A generator set hangs from the middle of a hoop, made of two posts and a beam of folded 4 mm steel, and each of the hoop's two upper corners is to be stiffened on both of its sides. Measured inward from the post's outer face and down from the beam's top, the post's flanges reach 50 mm inward, where the beam's begin, and the beam's reach 80 mm down; the bends of both take up the first 8 mm. With 14 kN on the hook, a factor of 2 for snatching and a span of 0.95 m, a corner sees at most 28 x 0.95 / 8 = 3.3 kN m. On one flange of each post a nut 16.2 mm wide and 6.5 mm high sits 27 mm inward and 37 mm down; the yearly number is 1,200.

The flanges of post and beam only meet edge to edge, so each plate laps both from inside and carries the corner's moment across the joint. It is 6 mm S355, cut by laser and welded on.

The plate starts 8 mm from both outer faces, just past the bends, and lies flat on the flanges. Its sides are 140 mm long, so it covers 42 mm of the post's flange and 98 mm of the beam's.

Where the post ends and the beam begins, the plate is 134 mm high. Half the moment on 6 x 134² / 6 = 18,000 mm³ gives 1,650,000 / 18,000 = 92 MPa, against a yield of 355 MPa. The welds remain to be tested.

The sloping edge ends in toes 36 mm wide, as a sharp tip would burn away in welding. A 22 mm hole clears the nut by about 3 mm. Only two of the four plates need it, but all have it, so there is one part to cut.

The model, in build123d:

```python
"""Knee gusset. Its origin is where the plate's outer and top edges meet, 8 mm inward from the post's outer face and 8 mm down from the beam's top; y points inward and z up."""

from functools import cache
from build123d import *

FRONT, REAR = SIDES = (-1, 1)
LEFT, RIGHT = ENDS = (-1, 1)
END_X = 1150
WALL_Y = 475
SKID_H = 300
PLATE = 4
SHEET = 2
FLANGE_BOLT_IN = 27
LINTEL_Z = 1147
CORNER_XS = (-END_X + SHEET, -988)
CONTROL_BAY = (CORNER_XS[1], -430)
SOCKET_PANEL_XS = (CONTROL_BAY[1], -168)
POST_XS = (SOCKET_PANEL_XS[1], -8)
POST_X, POST_W = sum(POST_XS) / 2, POST_XS[1] - POST_XS[0]
GUSSET_L, GUSSET_TOE, GUSSET_T, GUSSET_HOLE, POST_BOLT_ZS = 140, 36, 6, 22, (370, 1110)
BAY_H = LINTEL_Z - SKID_H


def side_at(x, side, z):
    """A place in the face of a side wall, with y pointing inward."""
    return Pos(x, side * WALL_Y, z) * Rot(0, 0, 90 + 90 * side)


POSTS_AT = [side_at(POST_X, side, SKID_H) for side in SIDES]
GUSSETS_AT = [at * Pos(end * (POST_W / 2 - PLATE - GUSSET_T / 2), 2 * PLATE, BAY_H - 2 * PLATE) for at in POSTS_AT for end in ENDS]
CUT = Mode.SUBTRACT


def across(axis, at=0):
    """The sketch plane square to an axis; its coordinates are (y, z), (x, z) or (x, y)."""
    return {"X": Plane.YZ.offset(at), "Y": Plane.XZ.offset(-at), "Z": Plane.XY.offset(at)}[axis]


def outline(*corners):
    """A polygon of corners (u, v), or (u, v, radius) where they are rounded."""
    with BuildSketch() as sketch:
        Polygon(*(corner[:2] for corner in corners), align=None)
        for u, v, *radius in corners:
            if radius and radius[0]:
                fillet(sketch.vertices().sort_by_distance((u, v, 0))[0], radius[0])
    return sketch.sketch


def prism(sketch, axis, start, end, mode=Mode.ADD):
    """Extrudes a sketch along an axis, from start to end."""
    extrude(across(axis, start) * sketch, amount=end - start, dir=getattr(Axis, axis).direction, mode=mode)


def boss(axis, centres, diameter, start, end, mode=Mode.ADD):
    """Round bosses, or bores, along an axis."""
    with BuildSketch() as sketch:
        with Locations(*centres):
            Circle(diameter / 2)
    prism(sketch.sketch, axis, start, end, mode)


@cache
def make_knee_gusset():  # laps the flanges of post and beam
    with BuildPart() as gusset:
        prism(outline((0, 0, GUSSET_T), (0, -GUSSET_L, GUSSET_T), (GUSSET_TOE, -GUSSET_L, GUSSET_T), (GUSSET_L, -GUSSET_TOE, GUSSET_T), (GUSSET_L, 0, GUSSET_T)), "X", -GUSSET_T / 2, GUSSET_T / 2)
        boss("X", [(FLANGE_BOLT_IN - 2 * PLATE, POST_BOLT_ZS[1] - GUSSETS_AT[0].position.Z)], GUSSET_HOLE, -GUSSET_T, GUSSET_T, CUT)  # round the post's weld nut
    return gusset.part


result = make_knee_gusset()
```
